This part carries one end of an index table's cam shaft, with the same part at the other end, and lets the fitter raise the shaft to preload the dial. Depths count inward from the housing's side, angles from the direction of the dial's axis.

- Housing: a 45 H7 bore in a Ø65 seat, 9 mm deep. On Ø55 the seat has M4 threads at 50°, 130°, 230° and 310°, and 3 mm pin holes every 15° from 150° to 210°.
- The shaft's middle position lies 1 mm from the bore's axis, toward 0°. It must move 0.4 mm up and down, in repeatable steps under 0.1 mm.
- Bearing cup Ø35, its back at 12.25 mm, on a 0.5 mm shim.
- Outermost, a 26 × 7 seal round the Ø14 shaft; at the shaft's blind end, a cap of the same size.
- A gearmotor's cover with a 40 mm bore must follow the shaft. Only within Ø43 may anything stand out, by 2.5 mm.
- Oil stands 13 mm below the shaft.
- Outward thrust: 52 N m / 39.7 mm = 1,310 N.
- 400 a year.

Turning an eccentric lifts the shaft without loose wedges. The spigot and rim are turned on the bore's axis; the cup seat, seal seat and Ø40 pilot on a second axis 1 mm away. A swing of ±25° gives 1 × sin 25° = 0.42 mm each way. The pilot shares the shaft's axis, so the gearmotor moves with it.

Four curved slots in the rim allow the swing. Three pin holes 10° apart work with the housing's 15° spacing as a vernier: at every 5° one pair lines up. That is at most 0.087 mm of lift, and nothing is reamed after setting.

The rim is 4 mm thick, so the M4 heads end 1 mm below the housing's side. The thrust puts 1,310 / 4 = 328 N on each screw.

The oil reaches the bore, so the spigot has an O-ring groove. It leaves 2.4 mm of wall over the cup's seat at the thinnest point. Two tapped holes let screws push the cover out. C45 is blackened after machining.

The part in build123d (millimetres):

```python
"""Eccentric cover. About its spigot; z counts outward from the housing's side, so depths are negative. Pilot, cup and seal lie off centre, so turning the pair lifts the cam shaft"""

import math
from build123d import *

SLIP = 0.04  # a register's clearance, off the male part
EDGE = 0.5
LEAD_IN = 1.5
HALF_W = 80
CHEEK_X = 56
SHOULDER = CHEEK_X
TAPER_D, TAPER_T, SHIM_T = 35, 11.75, 0.5  # tapered roller bearings 30202; the shims are chosen to leave no end play
INPUT_SEAL_D = 26
ECCENTRIC = 1  # both are always turned alike: 5 degrees lift the shaft by 0.09 and add 0.014 of preload; the swing gives 0.065 each way
LINE_BORE = 45
COVER_SINK = 9
SPIGOT_END, SPIGOT_GROOVE = CHEEK_X - HALF_W, -13
RIM_D, RIM_T = 64, 4
PILOT_D, REGISTER_H = 40, 2
SHAFT_WAY, SEAL_SEAT = 20, 8
CUP_FLOOR = SHOULDER + TAPER_T + SHIM_T - HALF_W
CUP_RELIEF, CUP_RELIEF_D = CUP_FLOOR + 3, 27
RIM_SCREW_R, RIM_SCREWS = 27.5, (50, 130, 230, 310)
RIM_SWING = 25  # the slots let a cover turn so many degrees each way
COVER_PIN_D, COVER_PIN_ANGLE = 3, 180
RIM_PIN_HOLES = [COVER_PIN_ANGLE + 10 * k for k in range(-1, 2)]
JACK_HOLES, JACK_D = (90, 270), 4  # two of the cover's screws push it out
CLEAR = {2: 2.2, 3: 3.4, 4: 4.5, 5: 5.5, 6: 6.6, 8: 9}
RING_GROOVE = {1.5: (2, 1.15), 2: (2.7, 1.55)}  # width and depth, by the O-ring's cord
CUT = Mode.SUBTRACT


def polar(r, angle, z=0):
    return (r * math.cos(math.radians(angle)), r * math.sin(math.radians(angle)), z)


def half_section(*points):
    """The face through (radius, z) points that is revolved about z."""
    return Face(Wire.make_polygon([(r, 0, z) for r, z in points]))


def ring_groove(r, bore, z, cord):
    """Corners of an O-ring's groove at z, upward, on a spigot of radius r in that bore."""
    width, depth = RING_GROOVE[cord]
    return [(r, z - width / 2), (bore / 2 - depth, z - width / 2), (bore / 2 - depth, z + width / 2), (r, z + width / 2)]


def rim_slot():
    """One of the eccentric cover's curved slots, about the x axis."""
    with BuildSketch() as slot:
        with BuildLine(mode=Mode.PRIVATE):
            middle = CenterArc((0, 0), RIM_SCREW_R, -RIM_SWING, 2 * RIM_SWING)
        SlotArc(middle, CLEAR[4])
    return slot.sketch


spigot, rim, pilot, rim_top = (LINE_BORE - SLIP) / 2, RIM_D / 2, (PILOT_D - SLIP) / 2, RIM_T - COVER_SINK
cup, relief, way, seal, seal_floor = TAPER_D / 2, CUP_RELIEF_D / 2, SHAFT_WAY / 2, INPUT_SEAL_D / 2, REGISTER_H - SEAL_SEAT
off_centre, cam_axis = Pos(ECCENTRIC, 0), Axis((ECCENTRIC, 0, 0), (0, 0, 1))
with BuildPart() as cover:
    body = half_section(
        (0, SPIGOT_END), (spigot - EDGE, SPIGOT_END), (spigot, SPIGOT_END + LEAD_IN), *ring_groove(spigot, LINE_BORE, SPIGOT_GROOVE, 2),
        (spigot, -COVER_SINK), (rim - EDGE, -COVER_SINK), (rim, EDGE - COVER_SINK), (rim, rim_top), (0, rim_top),
    )
    revolve(body, Axis.Z)
    revolve(off_centre * half_section((0, rim_top), (pilot, rim_top), (pilot, REGISTER_H - EDGE), (pilot - EDGE, REGISTER_H), (0, REGISTER_H)), cam_axis)
    # Cup seat 35 H7, seal seat 26 H8
    seats = half_section(
        (0, SPIGOT_END), (cup + EDGE, SPIGOT_END), (cup, SPIGOT_END + 1), (cup, CUP_FLOOR), (relief, CUP_FLOOR), (relief, CUP_RELIEF), (way, CUP_RELIEF),
        (way, seal_floor), (seal, seal_floor), (seal, REGISTER_H - 1), (seal + EDGE, REGISTER_H), (0, REGISTER_H),
    )
    revolve(off_centre * seats, cam_axis, mode=CUT)
    with BuildSketch(Plane.XY.offset(-COVER_SINK)):
        with Locations(*[Rot(0, 0, a) for a in RIM_SCREWS]):
            add(rim_slot())
        with Locations(*[polar(RIM_SCREW_R, a) for a in RIM_PIN_HOLES]):
            Circle(COVER_PIN_D / 2)
        with Locations(*[polar(RIM_SCREW_R, a) for a in JACK_HOLES]):
            Circle(JACK_D / 2)  # tapped
    extrude(amount=RIM_T, mode=CUT)

result = cover.part
```
